We need the rail that closes each end of a load cart's frame, under the edge of the deck. Measure from the deck's underside and the cart's centre line.

- The deck is 2,000 mm wide and overhangs the frame's outer faces by 20 mm all round.
- At both ends your rail meets a side rail at a right angle. The side rails will be cut from whatever section you choose, and they hold up the corners.
- Two main beams end in flat plates, 150 mm wide and centred 275 mm each side of the centre line. Your rail must reach them; they stand 70 mm inboard of its outer face.
- A sheet cover hangs below, with its top edge 193 mm under the deck.

A load's foot can press on the edge with 37 kN, or 55 kN as it is set down, at worst midway between a beam and a corner. Indoor use, 120 a year.

The rail is a beam under the deck's edge and also the frame's outer face. A channel does both: its web stands outside as a smooth wall, and its flanges point inward to the main beams. The flanges are 70 mm wide because the beams' end plates stand that far in. The height is 190 mm, which leaves 3 mm above the cover.

From a beam's side to the corner is 630 mm. A 55 kN foot midway gives 55 × 0.63 / 4 = 8.7 kN m. With 8 mm walls and rounded bends the section has about 125 cm³, so the stress is 70 MPa and plain S235 is enough.

No mill rolls a channel of this size, so the rail is folded from 8 mm plate with an inner radius of 12 mm, and the side rails likewise; the program draws the bends square. It is 1,960 mm long over its web. Both ends are mitred at 45°, so web and flanges meet those of the side rails and the corner closes without a filler piece.

The part in build123d (millimetres):

```python
"""End rail, lying on its web, with its bends drawn square.

x runs across the cart from the centre line, y is up with the deck's underside at 95, and z runs inward from the outer face.
"""

from build123d import *

WIDTH = 2000
OVERHANG = 20
RAIL_H, RAIL_B, RAIL_T = 190, 70, 8
RAIL_Y = WIDTH / 2 - OVERHANG
UP = (Align.CENTER, Align.CENTER, Align.MIN)
length = 2 * RAIL_Y

with BuildPart() as channel:
    with BuildSketch(Plane.XZ):
        Polygon((-length / 2, 0), (length / 2, 0), (length / 2 - RAIL_B, RAIL_B), (RAIL_B - length / 2, RAIL_B), align=None)
    extrude(amount=RAIL_H / 2, both=True)
    with Locations((0, 0, RAIL_T)):
        Box(length, RAIL_H - 2 * RAIL_T, RAIL_B, align=UP, mode=Mode.SUBTRACT)

result = channel.part
```
